A gear motor and its position switches sit at the left end of a power switch and need a flame-retardant cover that comes off forward for service. 100 a year.

Datum: the plane where the cover meets the switch's other covers, their front plane, and mid-height. The hood beside it is 184 high.
- Inside: a steel plate, 175 high, 53 to 59 left and from 6 behind the front; the motor reaches 159 left and 265 behind.
- Behind, a steel foot covers the space, 284 behind the front.
- Fixing: M3 threads in lands 89.2 above and below mid-height, 15 left, 22 and 117 behind the front.
- Two plugs, 28 x 12, pass through the top, 35.5 left, 35 and 53 behind the front.
- The front carries a 22 mm selector switch, 42 deep, with two marked positions.
- A guard hangs 9 mm in front. The selector is reached through its opening, which runs from 155 left to 87 right, and from 84 below to 44 above mid-height.

To come off forward past the motor, the cover has to be open at the back as well as toward the switch. The steel foot covers the back, so I leave that wall out. Between the cover's edge and the foot a gap of 10 to 16 mm stays open; a finger can pass there, so the guard has to be on whenever the switch is live.

It is an injection-moulded box in PC-ABS V0, 168 mm long, with 2.5 mm walls and a 3 mm closed end. Inside, that leaves 6 mm beyond the motor. The core draws out toward the switch, so the walls taper 1° to the closed end and still clear the 175 mm plate by about 1 mm above and below.

The mould's halves meet on the open back, which therefore leans 3°. Slides form the front and the holes above and below.

Four 3.4 mm holes match the lands, two above and two below. The top has two openings of 28.3 x 12.3 for the plugs. In front a shallow panel, sunk 0.5 mm, holds the 22.4 mm selector hole and its two marks, well to the left of the steel plate.

CAD program (build123d, mm):

```python
"""Motor cover. Open at the back, where the motor plate's foot covers it, so that it comes off to the front; x runs to the right, y to the back and z up from mid-height. The plane where it meets the other covers is x = -217, and their front plane is y = 145."""

from math import cos, radians, sin, tan
from build123d import *

PLAY = 0.2
DRAFT, LEAST_DRAFT, SHUT_OFF = 1, 0.5, 3
SLOPE, LEAN, FLARE = (tan(radians(angle)) for angle in (DRAFT, LEAST_DRAFT, SHUT_OFF))
BOLT_HOLE = {3: 3.4, 3.5: 4, 4.2: 4.8, 5: 5.5, 6: 6.6, 8: 9, 10: 11, 12: 13}
THROUGH = (-2000, 2000)
LEFT, RIGHT, FRONT, BACK, DOWN, UP = (Vector(v) for v in ((-1, 0, 0), (1, 0, 0), (0, -1, 0), (0, 1, 0), (0, 0, -1), (0, 0, 1)))
RAIL_Y = 435
SWITCH_FRONT = 145
SWITCH_Y = 285
SHELL_Z = 92
COVER_WALL = 3
PLATE_T = 6
PLATE_HALF_Y = 134
HAND_X = -177
MITRE_BACK = 48
FLANGE_T = 3.6
B_FACE = HAND_X - MITRE_BACK - FLANGE_T - 2 * PLAY
HOOD_LEFT, MOTOR_LEFT, MOTOR_WALL, MOTOR_PANEL, MOTOR_PANEL_X = -217, -385, 2.5, (146, 112, 0.5), -292
MOTOR_COVER_SCREWS = [(B_FACE - PLATE_T / 2, y) for y in (167, 262)]
SELECTOR_AT = (-12, -36)
SELECTOR_TURN = 90
TICK = (6, 1.6, 0.4)
SELECTOR_TICK_R = 20
MOTOR_PLUG_X = -252.5
MOTOR_PLUG_Y = (180, 198)
MOTOR_PLUG = (28, 12, 15.5)


def polar(r, angle):
    return Vector(r * cos(radians(angle)), r * sin(radians(angle)))


CUT = Mode.SUBTRACT


def about(half, middle=0):
    return middle - half, middle + half


def inset(size, by):
    return [v - 2 * by for v in size[:2]]


def pad(sketch, span, plane=Plane.XY, mode=Mode.ADD, taper=0):
    """Extrudes a sketch, laid on the plane, from the first height above it to the second."""
    body = extrude(sketch, abs(span[1] - span[0]), dir=UP, taper=taper, mode=Mode.PRIVATE)
    add(plane.offset(span[0]) * (body if span[1] > span[0] else body.mirror()), mode=mode)


def circles(points, d):
    with BuildSketch() as s, Locations(*points):
        Circle(d / 2)
    return s.sketch


def rectangles(points, size, radius=0):
    with BuildSketch() as s, Locations(*points):
        RectangleRounded(*size[:2], radius) if radius else Rectangle(*size[:2])
    return s.sketch


def holes(points, d, plane=Plane.XY, span=THROUGH):
    pad(circles(points, d), span, plane, CUT)


def root_fillet(height, radius, plane=Plane.XY):
    """Rounds the inside corners where walls, ribs and bosses rise from the face that lies at that height."""
    part_faces, roots = faces(), []
    for floor in part_faces.filter_by(plane).filter_by(lambda f: abs(plane.to_local_coords(f.center()).Z - height) < 0.01):
        walls = [f for f in part_faces if (f.center() - floor.center()).dot(floor.normal_at()) > radius]
        roots += set(floor.edges()) & {edge for wall in walls for edge in wall.edges()}
    fillet(roots, radius)


ORIGIN = [(0, 0)]


def ticks(centre, radius, angles):
    """The marks that a knob points to, at angles from upright."""
    with BuildSketch() as s, Locations(*[Pos(centre) * Rot(0, 0, 90 + a) * Pos(radius, 0) for a in angles]):
        SlotOverall(*TICK[:2])
    return s.sketch


PLATE_BACK = SWITCH_Y + PLATE_HALF_Y
MOTOR_BOX, MOTOR_BOX_AT = (RAIL_Y - SWITCH_FRONT, 2 * SHELL_Z), ((SWITCH_FRONT + RAIL_Y) / 2, 0)
MOTOR_ROOM = inset(MOTOR_BOX, MOTOR_WALL)
MOTOR_BACK = Plane((HOOD_LEFT, PLATE_BACK + COVER_WALL, 0), z_dir=polar(1, 90 + SHUT_OFF))  # the mould's halves shut on the open back
MOTOR_FRONT = Plane((MOTOR_PANEL_X, SWITCH_FRONT + (HOOD_LEFT - MOTOR_PANEL_X) * SLOPE, 0), x_dir=polar(1, -DRAFT), z_dir=polar(1, -90 - DRAFT))


def motor_cover_outside():
    """Drafted toward its closed left end."""
    pad(rectangles([MOTOR_BOX_AT], MOTOR_BOX), (HOOD_LEFT, MOTOR_LEFT), Plane.YZ, taper=DRAFT)
    split(bisect_by=MOTOR_BACK, keep=Keep.BOTTOM)
    fillet(edges().group_by(Axis.X)[0], 4)


def motor_cover_inside(mode=Mode.ADD):
    pad(rectangles([MOTOR_BOX_AT], MOTOR_ROOM, 4), (HOOD_LEFT, MOTOR_LEFT + COVER_WALL), Plane.YZ, mode, DRAFT)


with BuildPart() as p:
    motor_cover_outside()
    motor_cover_inside(CUT)
    root_fillet(MOTOR_LEFT + COVER_WALL, 1, Plane.YZ)
    pad(rectangles(ORIGIN, MOTOR_PANEL, 2), about(MOTOR_PANEL[2]), MOTOR_FRONT, CUT)
    pad(ticks(SELECTOR_AT, SELECTOR_TICK_R, about(SELECTOR_TURN / 2)), (0, -MOTOR_PANEL[2] - TICK[2]), MOTOR_FRONT, CUT)
    holes([SELECTOR_AT], 22.4, MOTOR_FRONT, about(2 * MOTOR_WALL))  # 22 mm hole
    holes(MOTOR_COVER_SCREWS, BOLT_HOLE[3], span=about(SHELL_Z))
    pad(rectangles([(MOTOR_PLUG_X, y) for y in MOTOR_PLUG_Y], inset(MOTOR_PLUG, -0.15)), (0, SHELL_Z), mode=CUT)

result = p.part
```
